Inside the upright plastic equipment box of a glass lifter stands a 12 V battery of 2.3 kg, 150 mm wide and 65 mm deep, its back against the box's rear wall. A strap holds it to that wall, but it could still jump upward when the lifter is set down hard, at about 5 g. This part keeps it down. Two M4 inserts, 5 mm deep and 40 mm apart, sit in the wall 15 mm above the battery's top. The nearer one is 55 mm from the terminals, and a fuse block's foot begins 30 mm above the battery. 100 a year.

The jolt is 2.3 × 9.81 × 5 = 113 N upward. A small angle screwed to the wall, with one leg lying on the battery, stops it and comes off with two screws when the battery is changed.

It is cut from 2 mm S235 and bent once, with a 2 mm inner radius. The lower leg reaches 40 mm out from the wall, over more than half of the battery's depth. If all the force met its tip, 113 × 38 = 4.3 N m on 60 × 2² / 6 = 40 mm³ would give 107 MPa.

The angle is 60 mm wide, which leaves 10 mm beyond each screw and 45 mm to the terminals, so it cannot bridge them. Its upright leg is 24 mm high and stays below the fuse block. The 4.5 mm holes take M4 screws. Zinc plating is enough inside a closed box.

CAD program (build123d, mm):

```python
"""Frame battery stop."""

import math
from build123d import *

def facing(point, z_dir, x_dir=None):
    return Plane(origin=point, z_dir=z_dir, x_dir=x_dir).location


UP = (0, 0, 1)
RIGHT = (0, 1, 0)
SIDES = (-1, 1)
CROSS = Plane.YZ.location


def outline(*corners):
    """A flat face through corners (x, y) or (x, y, radius)."""
    points, stops = [Vector(c[:2]) for c in corners], []
    for k, corner in enumerate(corners):
        here = points[k]
        if len(corner) < 3:
            stops.append([here])
            continue
        back, on = (points[k - 1] - here).normalized(), (points[(k + 1) % len(points)] - here).normalized()
        half = math.radians(back.get_angle(on)) / 2
        leg, crown = corner[2] / math.tan(half), corner[2] / math.sin(half) - corner[2]
        stops.append([here + back * leg, here + (back + on).normalized() * crown, here + on * leg])
    edges = []
    for before, stop in zip(stops[-1:] + stops, stops):
        if (stop[0] - before[-1]).length > 1e-6:
            edges.append(Edge.make_line(before[-1], stop[0]))
        if len(stop) == 3:
            edges.append(Edge.make_three_point_arc(*stop))
    face = Face(Wire(edges))
    return face if face.normal_at().Z > 0 else -face


def folded(thickness, *corners):
    """The section of a bent sheet along its middle line; each bend is (x, y, inner radius)."""
    points = [Vector(c[:2]) for c in corners]
    normals = [Vector(UP).cross(b - a).normalized() for a, b in zip(points, points[1:])]
    faces = {1: [], -1: []}
    for corner, point, before, after in zip(corners, points, normals[:1] + normals, normals + normals[-1:]):
        for side, face in faces.items():
            x, y, _ = point + (before + after) * (side * thickness / 2 / (1 + before.dot(after)))
            face.append((x, y, corner[2] + thickness * (side * before.cross(after).Z < 0)) if len(corner) > 2 else (x, y))
    return outline(*faces[1], *reversed(faces[-1]))


def boss(d, start, along, length, mode=Mode.ADD):
    """A cylinder from a point along a direction."""
    with Locations(facing(start, along)):
        Cylinder(d / 2, length, align=(Align.CENTER, Align.CENTER, Align.MIN), mode=mode)


def drilled(d, start, along, depth):
    """A hole from a point on a face."""
    boss(d, start, along, depth, Mode.SUBTRACT)


# Keeps the battery down in its strap
with BuildPart() as stop:
    extrude(CROSS * folded(2, (1, 24), (1, 1, 2), (40, 1)), 30, both=True)
    for s in SIDES:
        drilled(4.5, (s * 20, 0, 15), RIGHT, 2)

result = stop.part
```
